The hatches of a robotic mower drop onto fixed axles from above. This part closes each hinge from below and presses a rubber pad on the axle, so that the hatch stays where it is left.

Datum: middle of the axle, hatch shut; x forward, y along the axle.

- Axle: 6 mm diameter, moulded in ASA with the shell, free between arms at y ±30 mm.
- Pad: self-adhesive, 7 x 48 x 3 mm, under the axle. It should be squeezed by 0.5 to 0.8 mm.
- Hatch: two bosses at x -12, y ±18, ending 5.35 mm below the axis, for 2.9 mm screws. Two fork feet end at the same height, at y ±27, from x -6 to 9; they should be closed too. The forks' slots end 3.15 mm above the axis, which gives the hatch 0.15 mm of play on the axle.
- Load: the pad's push, taken as 100 N, for years.
- Rain and summer heat.
- One part serves both hatches of each mower: 60,000 a year.

The pad pushes all the time, so creep matters more than strength. I use PA6-GF30, moulded as a plate 26 x 58 x 3.5 mm with a land of 7 x 48 mm, 0.2 mm high, under the pad.

The plate's flat top lies on the bosses, 5.35 mm under the axis. The axle's underside is then 2.35 mm above it and 2.15 mm above the land, which would squeeze the 3 mm pad by 0.85. But the pad's push draws the hatch down by its play of 0.15, so that 0.70 is left before the plate bends.

The plate is held only behind the axle, so it works as a short cantilever. At 100 N and 12 mm, the section through the screw holes has (58 - 6.6) x 3.5²/6 = 105 mm³ and sees 11 MPa. Screws 9.5 mm long reach 6 mm into the bosses.

It also sags. With 58 x 3.5³/12 = 207 mm⁴, 100 x 12³/(3 x E x 207) gives 0.05 mm at once (E about 6000 MPa, moist) and 0.09 mm after years with hot summers (creep modulus taken as 3000 MPa). A plain 2.5 mm plate starts from 0.50 and sags by 0.13 and about 0.25 mm, so it misses the squeeze of 0.5 mm: it gives at most 0.37 when new and about 0.25 later. With 3.5 mm and the land, the squeeze is 0.70 less a sag of 0.05 to 0.09, which leaves at least 0.61 on a stiff axle.

The axle is not stiff. The same 100 N, spread over the pad's 48 mm, bows a 6 mm bar of ASA (E about 2300 MPa, 63.6 mm⁴) up by about 0.45 mm in the middle, even if the arms hold its ends rigidly, and by more as it creeps. There the pad still misses its 0.5 mm. So I ask the shell's designer to make the axle a 6 mm stainless pin, moulded into the arms by ends turned down to 4 mm. It bows by about 0.03 mm even if its ends can tilt, which leaves about 0.58 before the hatch itself gives. The hatch's bosses tilt under the plate's pull, and these sums leave that out: the squeeze must be measured on the first mouldings, and the land's recess in the mould cut deeper if it is under 0.5 mm.

Its length of 58 mm closes both forks and leaves 1 mm to each arm. The same plate fits both hatches, so the two cannot be mixed up. The whole shape lies in one half of the mould; only the land lies in the other.

The part in FreeCAD (millimetres); the model doesn't include the axle:

```python
"""Hinge keeper. Its plate's top is at z = 0, 5.35 mm under the axle's axis; x and y start at the middle of the axle."""

import math
import FreeCAD as App
import Part
from FreeCAD import Vector

PLATE_T = 3.5  # 2.5 would sag too far under the pad's push
DRAFT = 1.5
SIDES = (-1, 1)
SMALL_CLEAR = 3.3


def oblong(x0, x1, y0, y1, r, z, inset=0.0):
    """A wire round the oblong at height z, with corner radius r, set in by inset."""
    x0, x1, y0, y1, r = x0 + inset, x1 - inset, y0 + inset, y1 - inset, r - inset
    k = r * (1 - math.sqrt(0.5))
    return Part.Wire([
        Part.LineSegment(Vector(x0 + r, y0, z), Vector(x1 - r, y0, z)).toShape(),
        Part.Arc(Vector(x1 - r, y0, z), Vector(x1 - k, y0 + k, z), Vector(x1, y0 + r, z)).toShape(),
        Part.LineSegment(Vector(x1, y0 + r, z), Vector(x1, y1 - r, z)).toShape(),
        Part.Arc(Vector(x1, y1 - r, z), Vector(x1 - k, y1 - k, z), Vector(x1 - r, y1, z)).toShape(),
        Part.LineSegment(Vector(x1 - r, y1, z), Vector(x0 + r, y1, z)).toShape(),
        Part.Arc(Vector(x0 + r, y1, z), Vector(x0 + k, y1 - k, z), Vector(x0, y1 - r, z)).toShape(),
        Part.LineSegment(Vector(x0, y1 - r, z), Vector(x0, y0 + r, z)).toShape(),
        Part.Arc(Vector(x0, y0 + r, z), Vector(x0 + k, y0 + k, z), Vector(x0 + r, y0, z)).toShape(),
    ])


HINGE_HALF = 30
KEEPER_X = (-17, 9)
KEEPER_SCREW = (-12, 18)
LAND = (7, 48, 0.2, 1.5)  # under the pad: length, width, height, corner radius


def prism(x0, x1, y0, y1, r, z0, z1, draft=DRAFT):
    """The oblong at z0, extruded to z1 and narrowing by the draft on its way."""
    inset = abs(z1 - z0) * math.tan(math.radians(draft))
    return Part.makeLoft([oblong(x0, x1, y0, y1, r, z0), oblong(x0, x1, y0, y1, r, z1, inset)], True, True)


keeper = prism(*KEEPER_X, 1 - HINGE_HALF, HINGE_HALF - 1, 2, 0, -PLATE_T)
land = prism(-LAND[0] / 2, LAND[0] / 2, -LAND[1] / 2, LAND[1] / 2, LAND[3], 0, LAND[2])
keeper = keeper.fuse(land).removeSplitter()
for s in SIDES:
    keeper = keeper.cut(Part.makeCylinder(SMALL_CLEAR / 2, PLATE_T + 2, Vector(KEEPER_SCREW[0], s * KEEPER_SCREW[1], -PLATE_T - 1)))

result = keeper
Part.show(result)
```
